Top of the rotor of a small outrunner motor that turns clockwise, seen from above, at 23,000 rpm. It joins shaft, magnet ring and propeller. Heights are from the motor's mounting face, in mm.

- Propeller: hub 6.5 high, bore 5.1, seated at 16.5 and clamped by an M5 nut that must not work loose. Lift 8 N, torque 0.083 N m.
- Shaft: ground to 3.02 h5 from 13.5 to 19, with a 4.3 collar below 13.5. No other fastener holds it.
- Steel ring: bore 26, outside 27.9, from 4.6 to 11.6, bonded on.
- Fourteen magnets inside the ring, each spanning 21 degrees, tops at 10.6, evenly spaced.
- Fixed parts below: coils up to 11.5 within radius 10; a tube up to 12.5 within radius 4.5.
- The coils need air. Outdoor use.
- 4,000 a year.

Everything here must run true at 23,000 rpm, so the bell is turned, then milled for windows and magnet seats, and anodised. The alloy is 7075-T6, because a press fit sits inside a 5 mm stud with only 1 mm of wall.

The bore is 3 H6, roughly 0.01 to 0.02 mm tight on the shaft, gripping over 5 mm. It must be plugged while the bell is anodised: a coat 0.01 mm thick would narrow it by about 0.01 mm, and at 0.03 mm tight the thin wall yields. The holding force needs a pull test on a hot motor. The blind hole ends at 21.3 mm and the thread starts at 21.5 mm, so the hollow length keeps its full diameter. The thread is left-hand: on a clockwise rotor, drag then tightens the nut.

A spigot centres the steel ring. Fourteen teeth, 1 mm high, under it space the magnets, with half a degree of play. The conical roof, 1.5 to 1.9 mm thick, clears the coils by over 1 mm. Five windows of 42 degrees let air through and leave five spokes.

The model, in CadQuery:

```python
"""Bell CW."""

from math import cos, radians, sin, tan
import cadquery as cq

DRILL_POINT = 0.3  # height of a 118 degree point, in diameters
MOTOR_D = 27.9
MOTOR_H = 16.5
TUBE_TOP = 12.5
STATOR_D = 22
MAGNETS = 14
MAGNET_SPAN = 21
COMB_H, COMB_PLAY = 1, 0.5  # teeth under the bell that space the magnets; their play in degrees
RING_BORE, RING_Z, RING_H, RING_EDGE = 26, 4.6, 7, 0.15
SPIGOT_H, SPIGOT_GLUE, BELL_BORE, BELL_EAVE_Z = 1, 0.04, 24, 12.4
BELL_RIM_Z, BELL_CROWN_Z, SEAT_D = 13.4, 15.5, 11
BELL_VENTS, BELL_VENT_SPAN, BELL_VENT_R, BELL_VENT_Z = 5, 42, 6.5, 12.2
STUD_D = 5
STUD_H = 12.5
STUD_EDGE = 0.6
SHAFT_TOP = 19
SHAFT_SEAT = 3
SHAFT_CORE = 2.8
COLLAR_T = 0.8
WAVE_FITTED = 0.2
REAMED_TO = SHAFT_TOP + 0.5
DRILLED_TO = SHAFT_TOP + 1.5
RING_TOP = RING_Z + RING_H
SPIGOT_Z = RING_TOP - SPIGOT_H
COMB_Z = SPIGOT_Z - COMB_H
COLLAR_Z = TUBE_TOP + WAVE_FITTED
BELL_ROOF_Z = COLLAR_Z + COLLAR_T


def polar(r, angle):
    return (r * cos(radians(angle)), r * sin(radians(angle)))


def sector(r0, r1, span, z, height):
    a = span / 2
    return (
        cq.Workplane("XY", origin=(0, 0, z))
        .moveTo(*polar(r0, -a))
        .lineTo(*polar(r1, -a))
        .threePointArc((r1, 0), polar(r1, a))
        .lineTo(*polar(r0, a))
        .threePointArc((r0, 0), polar(r0, -a))
        .close()
        .extrude(height)
    )


def bell_vent():
    """One of the cooling windows, open at the rim."""
    far, near = MOTOR_D / 2 + 4, BELL_VENT_R
    slope = tan(radians(BELL_VENT_SPAN / 2))
    return (
        cq.Workplane("XY", origin=(0, 0, BELL_VENT_Z))
        .polyline([(near, -near * slope), (far, -far * slope), (far, far * slope), (near, near * slope)])
        .close()
        .extrude(MOTOR_H)
        .edges("|Z")
        .fillet(1.6)
    )


def around(tool, count):
    """Copies of a tool, evenly spaced about the Z axis."""
    return cq.Workplane("XY").polarArray(0, 0, 360, count).eachpoint(lambda loc: tool.val().moved(loc))


spigot, bore, top = (RING_BORE - SPIGOT_GLUE) / 2, SHAFT_SEAT / 2, MOTOR_H + STUD_H
bell = (
    cq.Workplane("XZ")
    .polyline([
        (0, DRILLED_TO + DRILL_POINT * SHAFT_CORE), (SHAFT_CORE / 2, DRILLED_TO), (SHAFT_CORE / 2, REAMED_TO),
        (bore, REAMED_TO), (bore, BELL_ROOF_Z + RING_EDGE), (bore + RING_EDGE, BELL_ROOF_Z),
        (SEAT_D / 2 + 0.5, BELL_ROOF_Z), (BELL_BORE / 2, BELL_EAVE_Z), (BELL_BORE / 2, COMB_Z),
        (spigot - RING_EDGE, COMB_Z), (spigot, COMB_Z + RING_EDGE), (spigot, RING_TOP),
        (MOTOR_D / 2, RING_TOP), (MOTOR_D / 2, BELL_RIM_Z),
        (SEAT_D / 2, BELL_CROWN_Z), (SEAT_D / 2, MOTOR_H), (STUD_D / 2, MOTOR_H),
        (STUD_D / 2, top - STUD_EDGE), (STUD_D / 2 - STUD_EDGE, top), (0, top),
    ])
    .close()
    .revolve(360, (0, 0), (0, 1))
    .cut(around(bell_vent(), BELL_VENTS))
    # a seat for each magnet
    .cut(around(sector(STATOR_D / 2, MOTOR_D / 2, MAGNET_SPAN + COMB_PLAY, COMB_Z, COMB_H), MAGNETS))
)

result = bell
```
